The height of a stepper's handlebar is set by sliding a painted 40 mm steel post inside a fixed one, 50 mm outside and 47 mm bore. This part lines the mouth of the fixed post, guides the inner one without scratching it, and covers the cut rim. When the user pulls on the bar, the inner post presses on it sideways with up to 1.5 kN. The fixed post has a 5.5 mm hole in front, 14 mm below its rim, to hold the part in place without tools. From 36 mm below the rim downward, a locking device crosses the gap between the posts. 30,000 a year are needed.

A plastic sleeve guides painted steel without scratching it. I mould it in polypropylene, which also stands the flexing of a snap fit. The sleeve is 46.6 mm across and reaches 35 mm down, just short of the locking device. A 54 mm flange, 4 mm thick, covers the rim and stops the sleeve sliding in.

The bore is 40.6 mm at the top, 0.6 mm over the post, and widens slightly downward so that the core can draw out.

For the snap, two slots free a tongue about 8 mm wide, thinned to 1.3 mm from inside so that it bends easily. It carries a 5 mm pip standing 0.9 mm proud, which springs into the post's hole.

CAD program (OpenSCAD, mm):

```openscad
// Post collar. z = 0 is the post's rim; a pip on a thin tongue snaps into the post.

$fn = 96;
eps = 0.01;

tube_d = 50;
thin_wall = 1.5;
post_top = 632;
collar_d = 54;
collar_t = 4;
collar_length = 35;
pip_z = 618;
pip_d = 5;
upper_d = 40;

r = tube_d / 2 - thin_wall - 0.2;
bore = upper_d / 2 + 0.3;
pip = pip_z - post_top;

rim_draft = 0.2;
rim_fillet = 1.5;

slot_length = collar_length - 1;
slot_mid = -collar_length - 1 + slot_length / 2;

// Block on z = 0 that narrows upwards by taper degrees a side, and reaches eps below.
module tapered_block(size, h, taper) {
    base = [for (s = size) s + 2 * eps * tan(taper)];
    top = [for (s = size) s - 2 * h * tan(taper)];
    translate([0, 0, -eps])
        linear_extrude(h + eps, scale = [top.x / base.x, top.y / base.y])
            square(base, center = true);
}

module collar() {
    lean = atan(rim_draft / collar_t);
    fillet_x = collar_d / 2 - rim_draft
        + rim_fillet * tan(lean) - rim_fillet / cos(lean);
    fillet_z = collar_t - rim_fillet;
    steps = 24;

    rotate_extrude($fn = 192)
        polygon([
            [bore + 0.4, -collar_length],
            [r, -collar_length],
            [r, 0],
            [collar_d / 2, 0],
            for (i = [0 : steps])
                let (a = lean + (90 - lean) * i / steps)
                    [fillet_x + rim_fillet * cos(a), fillet_z + rim_fillet * sin(a)],
            [bore, collar_t],
        ]);
}

module tongue_relief() {
    translate([0, -bore, -collar_length])
        tapered_block([10, 3.4], collar_length - 3, 0.6);
}

module collar_slots() {
    for (x = [-5, 5])
        translate([x, -collar_d / 2, slot_mid])
            rotate([-90, 0, 0])
                tapered_block([2.2, slot_length], 9, 1);
}

module snap_pip() {
    translate([0, -(r - 0.5), pip])
        rotate([90, 0, 0])
            cylinder(h = 1.4, r1 = pip_d / 2, r2 = pip_d / 2 - 0.1);
}

union() {
    difference() {
        collar();
        tongue_relief();
        collar_slots();
    }
    snap_pip();
}
```
